The rod links a damper's piston to the upper eye of a shock absorber. Heights are from the top of the piston's valve stack, which must be clamped against the rod there. The stack has a 6.2 mm hole, countersunk at 90° to 7 mm at the top, and reaches down 19.4 mm, followed by a 1.6 mm washer and an M6 nut 7 mm high; thin discs at its lower end must not drop into a thread. At full extension a guide of 10 mm bore lies at 10 to 20 mm and a rubber seal at 23 to 30 mm, and the rod slides down through them by up to 47 mm. An M10 x 1.25 nut sits at 92 to 100 mm, a 3 mm plate on top of it, and the eye's threaded boss, 13.5 mm deep, from 103 mm. At the end of that slide a fixed valve stands 34.6 mm below the datum. The rod is pulled with up to 3,000 N. Mud and water reach its upper part. 100,000 a year.

Seal and guide need a hard, smooth, rustproof surface from 10 to 77 mm. The rod is C45, induction hardened there, ground to 9.95 mm and hard chromed to about 9.98 mm. The threads stay soft.

Below the datum a 6 mm stem forms the shoulder that the stack is clamped against, with a 0.4 mm root radius against cracking. It is 30 mm long, which leaves 4.6 mm to the fixed valve. Its thread starts 19.5 mm down, 0.1 mm past the stack, so every disc centres on plain shank. The M6 thread is the weakest section: 3,000 N / 20.1 mm² = 149 MPa, plus tightening.

At the top, 24 mm of M10 x 1.25 thread runs from 90 to 114 mm. It takes the nut and the plate and enters the boss by 11 mm, a little more than its own diameter.

The part in CadQuery (millimetres):

```python
"""Piston rod. The origin lies on the shoulder that the piston is clamped against."""

import cadquery as cq

CUP_AT = 12
CUP_H = 15
CUP_SPIGOT_H = 4
LEDGE_DEPTH = 2.5
COLLAR_AT = 86
COLLAR_H = 23
SPRING_L = 127
PILOT_T = 1
DISH_DEPTH = 11
DISH_T = 3
BUMPER_L = 10
ROD_D, ROD_EDGE, ROD_ROOT_R, SHOULDER_EDGE = 9.95, 0.8, 0.4, 0.3
EYE_THREAD = 10
EYE_END_L = 26
EYE_ENGAGED = 11
STEM_D = 6
STEM_L = 30
INNER_L = 107.5
SPIGOT_H = 3.5
FOOT_H = 3.5
TUBE_AT = CUP_AT + CUP_H
FOOT_AT = TUBE_AT + CUP_SPIGOT_H - LEDGE_DEPTH
GUIDE_AT = FOOT_AT + FOOT_H + INNER_L - SPIGOT_H
SHOULDER_AT = GUIDE_AT - BUMPER_L
PILOT_AT = COLLAR_AT + COLLAR_H
SPRING_AT = PILOT_AT + PILOT_T
DISH_AT = SPRING_AT + SPRING_L - DISH_DEPTH
BOSS_AT = DISH_AT + DISH_T
ROD_L = BOSS_AT + EYE_ENGAGED - SHOULDER_AT

eye_end = cq.Workplane("XY", origin=(0, 0, ROD_L)).circle(EYE_THREAD / 2).extrude(-EYE_END_L)
stem = cq.Workplane("XY").circle(STEM_D / 2).extrude(-STEM_L)

rod = (
    cq.Workplane("XY")
    .circle(ROD_D / 2)
    .extrude(ROD_L)
    .faces("<Z")
    .edges()
    .chamfer(SHOULDER_EDGE)
    .union(eye_end)
    .union(stem)
)
rod = rod.faces("<Z or >Z").edges().chamfer(ROD_EDGE)
rod = (
    rod.faces("|Z")
    .faces("<Z[-2]")
    .edges(cq.selectors.RadiusNthSelector(0))
    .fillet(ROD_ROOT_R)
)

result = rod
```
